A small servo motor, turning at up to 32,600 rpm and stalling at 1.35 mN m, needs the pinion that drives its first gear wheel. The pinion sits on the motor's 1 mm shaft, whose last 1.3 mm has a straight knurl 1.08 mm over the crests. The wheel has 47 teeth of module 0.2 with a profile shift of -0.55 and all the backlash, and lies 5.6 mm away; taking the knurl's start as zero, its 0.8 mm face begins at 0.1 mm. The pinion must pass a 3.59 mm hole during assembly. It runs in grease, and 100,000 are needed a year.

The centre distance leaves 2 x 5.6 / 0.2 - 47 = 9 teeth. Nine would be undercut without a shift of about 0.47, and the wheel's -0.55 calls for +0.55, which clears it. The shift also lifts the root circle to 1.52 mm, leaving 0.26 mm of metal over the bore.

Stall puts only 1.35 / 0.9 = 1.5 N on a tooth, so brass is enough. The teeth come on drawn pinion wire; a lathe only drills, chamfers and parts it.

The bore is a plain 1 mm. The knurl's crests stand 0.08 mm larger across and bite into it, so a slightly oversize drill still gives a tight fit. The length is the knurl's 1.3 mm. With a 0.1 mm chamfer at each end, full teeth cover the whole wheel face. The tips are 2.38 mm across and pass the hole easily.

The part in build123d (millimetres):

```python
"""Motor pinion."""

from collections import namedtuple
from math import acos, cos, pi, radians, sin, tan
from build123d import *

Gear = namedtuple("Gear", "module teeth shift tip angle backlash")
OVERSIZE = 0.02  # the tooth outline reaches past the revolved blank, whose rim trims the tips to size


def stage(module, pinion, wheel, shift, pinion_tip, backlash):
    """A 20 degree pair at the standard centre distance; the wheel gives up the pinion's profile shift and all the backlash."""
    return (Gear(module, pinion, shift, pinion_tip, 20, 0),
            Gear(module, wheel, -shift, module * (wheel + 2 * (1 - shift)), 20, backlash))


MOTOR_PINION, WHEEL_1 = stage(0.2, 9, 47, 0.55, 2.38, 0.04)
TOOTH_CHAMFER = 0.1
MOTOR_PINION_L = 1.3
MOTOR_SHAFT_D = 1


def root_d(gear):
    return gear.module * (gear.teeth - 2.5 + 2 * gear.shift)


def stub_d(pinion):
    """Diameter over the topped teeth of a pinion that is pressed into a wheel; this one sits on the motor shaft and has none."""
    return round(pinion.module * (pinion.teeth + 2 * pinion.shift - 0.4), 1)


def polar(r, angle):
    return (r * cos(angle), r * sin(angle))


def half_tooth(gear, r):
    """Half the angle that a tooth fills at radius r; the flank is radial inside the base circle."""
    angle, pitch_r = radians(gear.angle), gear.module * gear.teeth / 2
    thickness = gear.module * (pi / 2 + 2 * gear.shift * tan(angle)) - gear.backlash
    rolled = acos(min(1, pitch_r * cos(angle) / r))
    return thickness / (2 * pitch_r) + tan(angle) - angle - tan(rolled) + rolled


def tooth_outline(gear):
    """The section of a spur gear, with one tooth on +x."""
    root, tip, pitch = root_d(gear) / 2, gear.tip / 2, 2 * pi / gear.teeth
    base = gear.module * gear.teeth / 2 * cos(radians(gear.angle))
    foot = base if base > root + 0.02 else root
    radii = (foot, foot + 0.45 * (tip - foot), tip)
    with BuildSketch() as outline:
        with BuildLine():
            for k in range(gear.teeth):
                rising = [polar(r, k * pitch - half_tooth(gear, r)) for r in radii]
                falling = [polar(r, k * pitch + half_tooth(gear, r)) for r in radii]
                before, after, following = (polar(root, n * pitch + side * half_tooth(gear, root)) for n, side in ((k, -1), (k, 1), (k + 1, -1)))
                if foot > root:
                    Line(before, rising[0])
                    Line(falling[0], after)
                ThreePointArc(*rising)
                ThreePointArc(rising[2], polar(tip, k * pitch), falling[2])
                ThreePointArc(*falling)
                ThreePointArc(after, polar(root, (k + 0.5) * pitch), following)
        make_face()
    return outline.sketch


def pinion_profile(gear, length, stub):
    """The outline that is revolved to bound the pinion, as (radius, z), from its lower end up."""
    tip, low, c = gear.tip / 2, stub_d(gear) / 2, TOOTH_CHAMFER
    foot = [(low - c, 0), (low, c), (low, stub), (tip, stub)] if stub else [(tip - c, 0), (tip, c)]
    return foot + [(tip, length - c), (tip - c, length)]


gear = MOTOR_PINION
length = MOTOR_PINION_L
bore = MOTOR_SHAFT_D
stub = 0.0

outline = tooth_outline(gear._replace(tip=gear.tip + OVERSIZE))
with BuildPart() as part:
    with BuildSketch(Plane.XZ):
        Polygon((bore / 2, 0), *pinion_profile(gear, length, stub), (bore / 2, length), align=None)
    revolve(axis=Axis.Z)
    extrude(outline, amount=length, mode=Mode.INTERSECT)

result = part.part
```
